We need the output shaft of a toy gearbox, 400,000 a year. It passes up to 0.15 N m from a spring-loaded gear to a push-in axle. Heights run from the housing's open rim.

Bearings: a 6.4 mm bore in the ABS lid from z 1.3 to 4.2, closed below, and a 6.4 mm hole in the ABS shell from 18.4 to 19.7. Nothing may stand out beyond 19.7.

The gear, nylon with a 6.3 mm bore, lies from z 12.8 to 16.9. Its upper face has six notches with 30° ramps, 2.08 mm wide and 0.44 deep, out to 5.8 mm from the axis. A spring under it pushes up with 27 N, and 30 N when the gear rides over. The spring stands on a DIN 6799 E-clip, size 4, 0.7 mm thick, whose top is at z 5.4.

The axle is a hexagon, 3.3 mm across flats. Its tip reaches in to z 12.9, and a child must be able to pull it out. Up to 144 rpm, greased.

The shaft runs directly in ABS, so acetal saves two bushes. It is 6.2 mm in diameter, with 0.2 mm of play in both bearings.

A flange 12 mm across rests on the gear's upper face and carries six dogs, 0.4 mm high with 30° ramps. It is 1.3 mm thick and stays 0.2 mm under the shell.

Spring, gear and flange close their force within the shaft, through the clip's groove, so the housing carries none of it. At the groove, 4.0 mm over a 2.2 mm core hole leaves 8.7 mm², and 30 N gives 3.5 MPa.

The hexagon socket is 7.2 mm deep, to z 12.4. Only its last 2.8 mm are tight, at 3.25 mm across flats, so a child can pull the axle out.

The core hole from the foot keeps the wall even and stops 1.3 mm below the socket. Two slides of the injection mould form the groove and most of the shank. They stop short of the flange, since the dogs point six ways and would lock a slide drawn sideways. A fixed ring between slides and flange forms the dogs, and the shaft leaves it along its axis once the slides are open.

CAD program (FreeCAD, mm):

```python
"""Output shaft. Runs in lid and shell, and takes a hexagon axle."""

import FreeCAD as App
import Part
from FreeCAD import Vector
from math import cos, pi, radians, sin, tan

LEAD_IN = 0.3
BOSS_DRAFT = 1.0
PLAY = 0.2  # beside every piece that turns
HEX_SOCKET, HEX_CLEAR, HEX_LAND = 3.25, 3.36, 2.0  # a socket is tight on one short land only
HUB = 6.2
BLOCK_WIDTH = 19.7
BLOCK_WALL = 1.3
OUTPUT_GEAR_Z = (12.8, 16.9)
OUTPUT_SHAFT_Z = (1.5, 4.2, 12.4, 19.6)  # foot, top of the lid's bearing, floor of the socket, and face
OUTPUT_FLANGE = 12.0
OUTPUT_CORE = 2.0
DOGS, DOG_WIDTH, DOG_HEIGHT, DOG_RAMP, DOG_REACH = 6, 2.0, 0.4, 30, 5.6
CLIP_GROOVE = 4.0
CLIP_THICK = 0.7
CLIP_Z = 4.7
X = Vector(1, 0, 0)
Z = Vector(0, 0, 1)


def taper(height):
    """What a round drafted face gains or loses over a height."""
    return height * tan(radians(BOSS_DRAFT))


def post(diameter, root, tip):
    """A drafted round boss along z, of that diameter at its tip."""
    height = abs(tip - root)
    return Part.makeCone(diameter / 2 + taper(height), diameter / 2, height, Vector(0, 0, root), Z if tip > root else -Z)


def hexagon(flats, z):
    radius = flats / 2 / cos(pi / 6)
    points = [Vector(radius * cos(i * pi / 3), radius * sin(i * pi / 3), z) for i in range(6)]
    return Part.Face(Part.makePolygon(points + points[:1]))


def socket(low, high, land_from, land=HEX_LAND, tight=HEX_SOCKET):
    """A hexagon hole along z that keys a shaft over its whole length and grips it on one land."""
    pieces = []
    for start, end, flats in ((low, land_from, HEX_CLEAR), (land_from, land_from + land, tight), (land_from + land, high, HEX_CLEAR)):
        if end - start > 0.01:
            pieces.append(hexagon(flats, start).extrude(Z * (end - start)))
    return pieces[0].multiFuse(pieces[1:])


def dogs(play=0.0):
    """The clutch's ramped teeth, which hang from the shaft's flange into the face of the gear."""
    top, half, depth = OUTPUT_GEAR_Z[1], DOG_WIDTH / 2 + play, DOG_HEIGHT + play
    tip = half - depth / tan(radians(DOG_RAMP))
    points = [Vector(0, y, z) for y, z in ((-half, top), (-tip, top - depth), (tip, top - depth), (half, top))]
    dog = Part.Face(Part.makePolygon(points + points[:1])).extrude(X * (DOG_REACH + 4 * play))
    return [dog.rotated(Vector(0, 0, 0), Z, i * 360 / DOGS) for i in range(DOGS)]


foot, _, floor, face = OUTPUT_SHAFT_Z
part = Part.makeCylinder(HUB / 2, face - foot, Vector(0, 0, foot))
part = part.makeChamfer(LEAD_IN, [e for e in part.Edges if isinstance(e.Curve, Part.Circle)])
flange = Part.makeCylinder(
    OUTPUT_FLANGE / 2, BLOCK_WIDTH - BLOCK_WALL - PLAY - OUTPUT_GEAR_Z[1], Vector(0, 0, OUTPUT_GEAR_Z[1])
)
part = part.multiFuse([flange] + dogs()).removeSplitter()
groove = Part.makeCylinder(HUB, CLIP_THICK + 0.05, Vector(0, 0, CLIP_Z)).cut(
    Part.makeCylinder(CLIP_GROOVE / 2, CLIP_THICK + 0.05, Vector(0, 0, CLIP_Z))
)
part = part.cut(groove)
part = part.cut(post(OUTPUT_CORE, foot, floor - BLOCK_WALL))
part = part.cut(socket(floor, face, floor, HEX_LAND + 0.8))

result = part.removeSplitter()
Part.show(result)
```
